Design the straight part of a robot's forearm. At the elbow it is bonded into a cast socket, 74 mm across and 18 mm deep, where a 4 mm pin enters from the side, 9 mm from the mouth. At the wrist it goes over an adapter's sleeve, 70.85 mm across and 14 mm long, with two M3 threads opposite each other, 7 mm from the adapter's shoulder; one of them is in line with the pin. Socket floor and adapter shoulder are 306.6 mm apart. Wires pass inside, and nothing may stand out that could catch a sleeve. The elbow can load it with 182 N m in bending or twist, and every gram counts at the shoulder. Yearly need: 500.

One end goes into its neighbour and the other goes over, so the wall must allow a cut from outside at one end and from inside at the other. A 75 mm tube of 6063-T6 with a 2.5 mm wall does that at about 0.46 kg. It is cut, turned and anodised.

At the elbow the last 18 mm are turned down to 73.85 mm, which leaves 0.15 mm on the diameter for epoxy and a wall of 1.9 mm. There 182 N m gives 24 MPa in bending, and about 1.2 MPa in the glue if it twists. A 4.04 mm reamed hole takes the pin.

At the wrist the bore is opened to 71 mm over 14 mm, leaving 2 mm of wall. That is just enough to sink an M3 countersunk head, 1.86 mm high. In countersinks of the heads' own 6.72 mm the two screws would be flush only along the tube: to the sides it curves away, and the rims of their heads would stand up to 0.15 mm proud, where a sleeve could catch. The countersinks are therefore 7 mm across; the heads sit 0.14 mm deeper, still within the wall, and stand out by no more than 0.01 mm. They hold the adapter while the epoxy cures and back it up afterwards.

CAD program (FreeCAD, mm):

```python
"""Forearm tube."""

import FreeCAD as App
import Part
from FreeCAD import Vector

FOREARM = 392.25
WRIST_STEP = 94.65
SMALL_OUT = 50.5
SMALL_PORT = WRIST_STEP - SMALL_OUT
SMALL_END = -42
SLIDE_RING = 1
FIT = 0.04
EPOXY_GAP = 0.15
FOREARM_D, FOREARM_WALL = 75, 2.5
TUBE_SKIM = 1
TUBE_PIN = (4, 6)
BEND_MOUTH = 50
BEND_SOCKET = 18
ADAPTER_COLLAR, ADAPTER_SLEEVE, ADAPTER_SCREW_Z = 2, 14, 7
ADAPTER_SEAT = SMALL_OUT + SMALL_END - SLIDE_RING + ADAPTER_COLLAR
FOREARM_END = FOREARM - SMALL_PORT - ADAPTER_SEAT
SUNK_HEAD = {3: 6.72}  # ISO 10642
HEAD_SINK = 0.14  # the heads lie so much deeper, in countersinks 7 across, as the tube falls away 0.15 beside them
CLEAR = {3: 3.4}


def spin(outside, inside):
    """Turn a contour, given as (diameter, z) rising, around the z axis."""
    points = [Vector(0, d / 2, z) for d, z in outside + inside[::-1]]
    section = Part.Face(Part.makePolygon(points + points[:1]))
    return section.revolve(Vector(0, 0, 0), Vector(0, 0, 1), 360)


def drill(at, out, d, depth):
    """at: the hole's mouth, out: the direction out of the metal."""
    return Part.makeCylinder(d / 2, depth + 0.3, at - out * depth, out)


BEND_SOCKET_D = FOREARM_D - TUBE_SKIM
FOREARM_LENGTH, FOREARM_BORE = FOREARM_END - BEND_MOUTH + BEND_SOCKET, FOREARM_D - 2 * FOREARM_WALL
FOREARM_SOCKET, FOREARM_SPIGOT = FOREARM_BORE + TUBE_SKIM, BEND_SOCKET_D - EPOXY_GAP

tube = spin([(FOREARM_D, 0), (FOREARM_D, FOREARM_LENGTH - BEND_SOCKET - 0.8), (FOREARM_SPIGOT, FOREARM_LENGTH - BEND_SOCKET - 0.3),
             (FOREARM_SPIGOT, FOREARM_LENGTH - 0.5), (FOREARM_SPIGOT - 1, FOREARM_LENGTH)],
            [(FOREARM_SOCKET, 0), (FOREARM_SOCKET, ADAPTER_SLEEVE), (FOREARM_BORE, ADAPTER_SLEEVE + 1), (FOREARM_BORE, FOREARM_LENGTH)])

for out in (Vector(1, 0, 0), Vector(-1, 0, 0)):
    screw = out * (FOREARM_D / 2) + Vector(0, 0, ADAPTER_SCREW_Z)
    tube = tube.cut(drill(screw, out, CLEAR[3], FOREARM_WALL + 0.2))
    sink = SUNK_HEAD[3] / 2 - 0.5
    tube = tube.cut(Part.makeCone(1, SUNK_HEAD[3] / 2 + 0.5, sink, screw + out * (0.5 - HEAD_SINK - sink), out))

pin = Vector(FOREARM_SPIGOT / 2, 0, FOREARM_LENGTH - BEND_SOCKET / 2)
tube = tube.cut(drill(pin, Vector(1, 0, 0), TUBE_PIN[0] + FIT, FOREARM_WALL))

result = tube
Part.show(result)
```
